In a high-pressure tube joint, a nut's push has to become a grip on a plain 6.35 mm steel tube of 230 HV at most, and pass on into a front ferrule. Take the front ferrule's rear face as datum: it has a cup of 45° half angle, 8 mm across at that face, and the nut's flat shoulder, with a 6.5 mm hole, comes to rest 2.0 mm behind it, inside a 9.9 mm chamber. The push reaches 4.7 kN at the proof test, the nut is soft 316 steel, and the piece is set once, permanently, at assembly. The yearly need is 10,000.

To bite a tube of 230 HV the ferrule must be harder, so it is turned from 316 bar cold-worked to 300 HV or more. Its nose has a 30° half angle against the 45° cup, so the tip touches first and is forced inward. The bore starts at 6.42 mm, an easy slide over the tube, and closes at the nose to 6.27 mm, 0.04 mm a side into the steel. As turned, the nose ends in a land about 0.4 mm wide instead of a knife edge.

The rear flange is 9 mm across and 1.2 mm thick. It spreads 4.7 kN over 30 mm² of the nut's shoulder, 155 MPa. The 8 mm body alone would put 275 MPa on soft steel. The flange stops 0.8 mm short of the front ferrule, so the push goes only through the nose. Bore, nose and flange come from one chucking, which keeps them concentric.

CAD program (OpenSCAD, mm):

```openscad
// Back ferrule, drawn as set on the tube; swaged = false gives it as turned.
// z = 0 is the tube's end and +z points from flange to nose: the front ferrule's rear face is at z = -10.2.

$fn = 96;

FERRULE_D = 9;
FERRULE_BORE = 6.42;
CUP_D = 8;
BACK_SLOPE = tan(30);
// once swaged, the nose bears on the front ferrule's cup between these diameters
NOSE_D = 6.9;
BAND_D = 7.6;
BITE_D = 6.27;
BITE_L = 0.2;
BITE_RUNOUT = 0.8;
FRONT_REAR = -10.2;
BACK_FLANGE = -11;
BACK_REAR = -12.2;
BACK_NOSE = FRONT_REAR + (CUP_D - NOSE_D) / 2;
BACK_BAND = FRONT_REAR + (CUP_D - BAND_D) / 2;
BACK_CONE_END = BACK_BAND - (CUP_D - BAND_D) / 2 / BACK_SLOPE;
BACK_BLANK_NOSE_D = BAND_D - 2 * (BACK_NOSE - BACK_BAND) * BACK_SLOPE;

swaged = true;

// A half section about Z, from [diameter, z] corners.
module half_section(points) {
    polygon([for (p = points) [p[0] / 2, p[1]]]);
}

// The corners of a ferrule's nose at z, from the bore outward: closed into the tube, or as turned.
function ferrule_nose(z, blank_d, swaged) =
    swaged
        ? [[FERRULE_BORE, z - BITE_RUNOUT], [BITE_D, z - BITE_L], [BITE_D, z], [NOSE_D, z]]
        : [[FERRULE_BORE, z], [blank_d, z]];

module ferrule() {
    rotate_extrude()
        half_section(concat(
            ferrule_nose(BACK_NOSE, BACK_BLANK_NOSE_D, swaged),
            [
                [BAND_D, BACK_BAND],
                [CUP_D, BACK_CONE_END],
                [CUP_D, BACK_FLANGE],
                [FERRULE_D, BACK_FLANGE],
                [FERRULE_D, BACK_REAR],
                [FERRULE_BORE, BACK_REAR]
            ]
        ));
}

ferrule();
```
